Design the cover for a drone's front circuit board, which hangs under a metal tray and must survive dust and spray. Datum: board centre, heights from the board's tray side.

The board is 56 x 100 x 1.6 mm, on four M3 standoffs at (±23, ±45); the tray is 6 mm behind it. A foam band on the tray, 56.4 x 100.4 inside and 62.4 x 106.4 outside, is 3 mm thick and seals when squeezed to 2.

Eleven sockets stand up to height 13 and must stay reachable for latched plugs. Bodies, x by y: 12.9 x 9.9 at (0, ±41); 12.6 x 11.9 at (20.5, −19), (−20, 0) and (−20, −15); 8.5 x 11.1 at (−20, ±30) and (5, −27); 8.5 x 9.1 at (20.5, −33.5) and (21, 35.5); 8.5 x 7.1 at (−20, 16). Must resist flame. 3,000 a year.

Eleven windows, four pillars and a thin box in one piece: at 3,000 a year that is an injection moulding, in flame-retardant PC-ABS. It opens in one direction, with no slides, and with 1° of draft on all but the windows. Those are drawn straight through the 2 mm top; before the mould is cut they need 1° too, which widens each by 0.03 mm a side toward the inside.

The foam must not depend on how hard someone tightens the screws. So four pillars stand on the board, and the rim ends 4 mm below the datum, 2 mm from the tray. Each M3 screw passes its pillar and the board into the standoff, clamping all three and setting the squeeze at a third.

Walls are 2 mm, with 0.7 mm round the board at the rim. The top is at 12, so the sockets stand 1 mm proud and their plugs can latch. Each window is 0.6 mm larger all round than its socket, which leaves room for a bead of silicone. The narrowest web, between the sockets at y = 0 and −15, is 15 − 13.1 = 1.9 mm.

CAD program (FreeCAD, mm):

```python
"""Front cover."""

import math
import FreeCAD as App
import Part
from FreeCAD import Vector

CLEAR = {2: 2.4, 3: 3.4, 4: 4.5, 5: 5.5, 6: 6.6}
DRAFT = 1
BOARDS = {"front": (56, 100), "rear": (56, 100), "spreader": (72, 50)}
BOARD_T = 1.6
BOARD_GAP = 6
BOARD_HOLES = {name: [(x * (length / 2 - 5), y * (width / 2 - 5)) for x in (-1, 1) for y in (-1, 1)] for name, (length, width) in BOARDS.items()}
COVER_GAP = 0.7
COVER_WALL = 2
COVER_TOP = 12
SEAL_SET = 2
SOCKETS = {2: (8.5, 7.1), 3: (8.5, 9.1), 4: (8.5, 11.1), 6: (12.9, 9.9), 8: (12.6, 11.9)}
PLUGS = {  # place and poles; on each board, a size that carries 51.8 V carries nothing else
    "front": {"left": (0, 41, 6), "right": (0, -41, 6), "trunk": (20.5, -19, 8), "nose": (20.5, -33.5, 3), "power": (21, 35.5, 3), "flight": (-20, 0, 8), "sensing": (-20, -15, 8),
              "lidar": (-20, 30, 4), "link": (-20, 16, 2), "weight": (-20, -30, 4), "rear sensors": (5, -27, 4)},
    "rear": {"left": (0, 41, 6), "right": (0, -41, 6), "trunk": (20.5, -22, 8), "nose": (20.5, -7, 3), "power": (-20, 0, 2), "battery": (-20, 14, 4), "height": (20.5, 22, 4),
             "left weight": (-20, 30, 4), "right weight": (-20, -30, 4)},
    "spreader": {"power": (2, 17.5, 8), "neck": (-15, 17.5, 6), "motor": (17, 17.5, 4), "throttle": (30, 6, 2), "servo": (-30, 6, 3)},
}


def tan(degrees):
    return math.tan(math.radians(degrees))


def boss(d, z0, z1, at):
    """A round that is d across at z0, and has its draft toward z1."""
    height = abs(z1 - z0)
    return Part.makeCone(d / 2, d / 2 - height * tan(DRAFT), height, Vector(*at, z0), Vector(0, 0, z1 - z0))


def drawn(name, grow, start, end):
    """A prism on a board's outline, from one height to another; it narrows on its way by its draft."""
    inset = abs(end - start) * tan(DRAFT)
    return Part.makeLoft([round_board(name, grow, start), round_board(name, grow - inset, end)], True, True)


def cored(at, d, depth):
    """A hole that the pin of a mould leaves: d across at its far end, and wider toward its mouth."""
    return Part.makeCone(d / 2 + depth * tan(DRAFT), d / 2, depth, Vector(*at))


def round_board(name, grow, z=0.0):
    """The board's outline, grown from the inside of its cover."""
    length, width = [size + 2 * (COVER_GAP + grow) for size in BOARDS[name]]
    radius = 1.5 + grow
    x, y = length / 2 - radius, width / 2 - radius
    corners = [(x, y, 0), (-x, y, 90), (-x, -y, 180), (x, -y, 270)]
    arcs = [Part.makeCircle(radius, Vector(cx, cy, z), Vector(0, 0, 1), angle, angle + 90) for cx, cy, angle in corners]
    edges = []
    for arc, following in zip(arcs, arcs[1:] + arcs[:1]):
        edges += [arc, Part.makeLine(arc.Vertexes[-1].Point, following.Vertexes[0].Point)]
    return Part.Wire(edges)


COVER_RIM = SEAL_SET - BOARD_GAP


def board_cover(name):
    """Its pillars stand on the board, which sets the gasket's squeeze. A bead of silicone seals each socket in its window"""
    ceiling = COVER_TOP - COVER_WALL
    cover = drawn(name, COVER_WALL, COVER_RIM, COVER_TOP)
    cover = cover.makeFillet(1.5, [e for e in cover.Edges if e.CenterOfMass.z > COVER_TOP - 0.01])
    cover = cover.cut(drawn(name, 0, COVER_RIM, ceiling))
    cover = cover.multiFuse([boss(7.2, ceiling, BOARD_T, at) for at in BOARD_HOLES[name]]).removeSplitter()
    cuts = [cored((*at, BOARD_T), CLEAR[3], COVER_TOP - BOARD_T) for at in BOARD_HOLES[name]]
    for x, y, poles in PLUGS[name].values():
        length, width = [size + 1.2 for size in SOCKETS[poles]]
        cuts.append(Part.makeBox(length, width, COVER_TOP, Vector(x - length / 2, y - width / 2, 0)))
    return cover.cut(cuts)


def make_front_cover():
    return board_cover("front")


result = make_front_cover()
Part.show(result)
```
